- Job: roof of an outdoor insect killer; the whole product, about 1 kg, hangs from it.
- Datum: centre of the roof's lower edge, z up, mm.
- Housing below: rim Ø171 outside, Ø166.6 inside, reaching z 1. Four 2.9 x 9.5 tapping screws come up through it at radius 74, every 90°; its seats are at z −2.8 and each screw stands 7.3 proud of them.
- Hanging: a split ring, 25 outside, two turns of 1.5 wire, linked through the roof's top on the axis.
- Inside: a transformer whose top corners reach radius 50 at z 16.
- The cage further down is up to Ø145 and should be sheltered.
- Load: 50 N straight up on the ring.
- Rain, sun, splashing from all sides; mains parts beneath.
- Room: Ø200 overall, 100 above the datum.
- 100,000 a year.

The roof has to shed water, insulate and carry 50 N, which one injection moulding in black flame-retardant polypropylene can do.

At Ø177 it overhangs the cage by 16 mm all round. A baffle inside the drip edge forms a groove for the housing's rim, so a splash has to turn upward to get in. The skirt is 21 mm high at radius 50, which clears the transformer with the 2.2 mm wall taken off.

A 15 mm post on the crown has a 6 mm cross hole, wide enough for both turns of the ring. The section beside the hole is 89 mm², so 50 N gives 0.6 MPa. The 3.5 mm above it, thinned to 1.5 mm in the middle by a 4.5 mm recess in the post's top, needs a pull test. The crown is hollowed to 2 mm under the hole; the post stays thick and sets the cooling time.

A side pin forms the cross hole. Four drafted bosses take the screws, at 12.5 N each in the hanging test.

The model, in CadQuery:

```python
"""Hood."""

import math

import cadquery as cq

WALL = 2.2
CORE_SLOPE = 0.01
BOSS_D = 6.5
PILOT = 2.3
SCREW_L = 9.5
BOWL_H = 47
CAGE_H = 219.5
HOUSING_H = 30
HOOD_SCREW_R = 74
HOOD_SCREW_Z = 24
HOOD_R, HOOD_EDGE = 88.5, 3
SKIRT = [(HOOD_R, HOOD_EDGE), (68, 10), (50.5, 21)]
CROWN = [(31, 22), (21, 29.5), (15, 39.5)]
POST_D, POST_TOP, POST_HOLE, EYE_D, EYE_Z = 15, 52, 4.5, 6, 45.5
BAFFLE_R, BAFFLE_T = 81, 1.3
DECK = BOWL_H + CAGE_H
HOOD_Z = DECK + HOUSING_H - 1


def turned(outline):
    """The solid of revolution inside an outline that starts and ends on the axis."""
    return outline.close().revolve(360, (0, 0, 0), (0, 1, 0))


def boss(height, depth, d=BOSS_D):
    """A drafted screw boss under its seat at z = 0."""
    body = cq.Solid.makeCone(d / 2 + height * CORE_SLOPE, d / 2, height, pnt=cq.Vector(0, 0, -height))
    pilot = cq.Solid.makeCone(PILOT / 2 - depth * CORE_SLOPE, PILOT / 2, depth, pnt=cq.Vector(0, 0, -depth))
    return cq.Workplane(obj=body).cut(pilot)


def hood_body():
    return turned(
        cq.Workplane("XZ")
        .moveTo(0, -10)
        .lineTo(HOOD_R, -10)
        .lineTo(*SKIRT[0])
        .threePointArc(*SKIRT[1:])
        .lineTo(*CROWN[0])
        .threePointArc(*CROWN[1:])
        .lineTo(0, CROWN[-1][1])
    )


def round_corner(corner, direction, arc, inset, side):
    """The rounding where a line meets an arc, both moved in by the inset: its end on the line, middle, end on the arc.

    The direction runs with the room on its left; side is 1 for an outer corner of the room and -1 for an inner one.
    """
    r = side * inset / 3
    along = cq.Vector(*direction).normalized()
    inward = cq.Vector(-along.y, along.x)
    centre, radius = arc.arcCenter(), arc.radius() + inset
    start = cq.Vector(*corner) + inward * (inset + r)
    to_centre = centre - start
    foot = to_centre.dot(along)
    half = math.sqrt((radius + r) ** 2 - to_centre.dot(to_centre) + foot**2)
    middle = start + along * min(foot - half, foot + half, key=abs)
    on_line = middle - inward * r
    on_arc = centre + (middle - centre).normalized() * radius
    bulge = (on_line - middle + on_arc - middle).normalized() * abs(r)
    return on_line, middle + bulge, on_arc


def arc_middle(arc, start, end, inset):
    """The middle of the moved arc between two of its points."""
    centre = arc.arcCenter()
    return centre + ((start + end) * 0.5 - centre).normalized() * (arc.radius() + inset)


def hood_room(inset):
    """The room so far inside the hood's outline, with its corners rounded."""
    skirt = cq.Edge.makeThreePointArc(*[cq.Vector(*p) for p in SKIRT])
    crown_arc = cq.Edge.makeThreePointArc(*[cq.Vector(*p) for p in CROWN])
    slope = (CROWN[0][0] - SKIRT[-1][0], CROWN[0][1] - SKIRT[-1][1])

    a1, a2, a3 = round_corner(SKIRT[0], (0, 1), skirt, inset, 1)
    b3, b2, b1 = round_corner(SKIRT[-1], slope, skirt, inset, 1)
    c1, c2, c3 = round_corner(CROWN[0], slope, crown_arc, inset, -1)
    d3, d2, d1 = round_corner(CROWN[-1], (-1, 0), crown_arc, inset, 1)

    return turned(
        cq.Workplane("XZ")
        .moveTo(0, -10 + inset)
        .lineTo(HOOD_R - inset, -10 + inset)
        .lineTo(a1.x, a1.y)
        .threePointArc(a2, a3)
        .threePointArc(arc_middle(skirt, a3, b1, inset), b1)
        .threePointArc(b2, b3)
        .lineTo(c1.x, c1.y)
        .threePointArc(c2, c3)
        .threePointArc(arc_middle(crown_arc, c3, d1, inset), d1)
        .threePointArc(d2, d3)
        .lineTo(0, CROWN[-1][1] - inset)
    )


crown, seat = CROWN[-1][1], DECK + HOOD_SCREW_Z + WALL - HOOD_Z

# Inside: four screw bosses, and a baffle that makes a groove with the drip edge for the housing's rim.
screw_boss = boss(20, SCREW_L - 1).rotate((0, 0, 0), (1, 0, 0), 180).val()
bosses = (
    cq.Workplane("XY", origin=(0, 0, seat))
    .polarArray(HOOD_SCREW_R, 0, 360, 4)
    .eachpoint(lambda loc: screw_boss.moved(loc))
)
inside = (
    cq.Workplane("XY")
    .circle(BAFFLE_R)
    .circle(BAFFLE_R - BAFFLE_T)
    .extrude(10)
    .union(bosses)
    .intersect(hood_room(WALL / 2))
)

below = cq.Workplane("XY", origin=(0, 0, -20)).box(200, 200, 20, centered=(True, True, False))
post = cq.Solid.makeCone(POST_D / 2 + 0.1, POST_D / 2 - 0.1, POST_TOP - crown, pnt=cq.Vector(0, 0, crown))
post_core = cq.Solid.makeCone(
    POST_D / 2 - WALL + 0.2, POST_D / 2 - WALL, WALL + 1, pnt=cq.Vector(0, 0, crown + 0.8 - (WALL + 1))
)
eye = cq.Workplane("XZ").center(0, EYE_Z).circle(EYE_D / 2).extrude(POST_D, both=True)
post_hole = cq.Workplane("XY", origin=(0, 0, POST_TOP)).circle(POST_HOLE / 2).extrude(-2)

rounded = (0, HOOD_EDGE, SKIRT[-1][1], crown, POST_TOP)
hood = (
    hood_body()
    .cut(below)
    .union(post)
    .edges("%CIRCLE")
    .filter(lambda e: any(abs(e.Center().z - z) < 0.01 for z in rounded))
    .fillet(1)
    .cut(hood_room(WALL))
    .union(inside)
    .cut(post_core)
    .cut(eye)
    .cut(post_hole)
)

result = hood
```
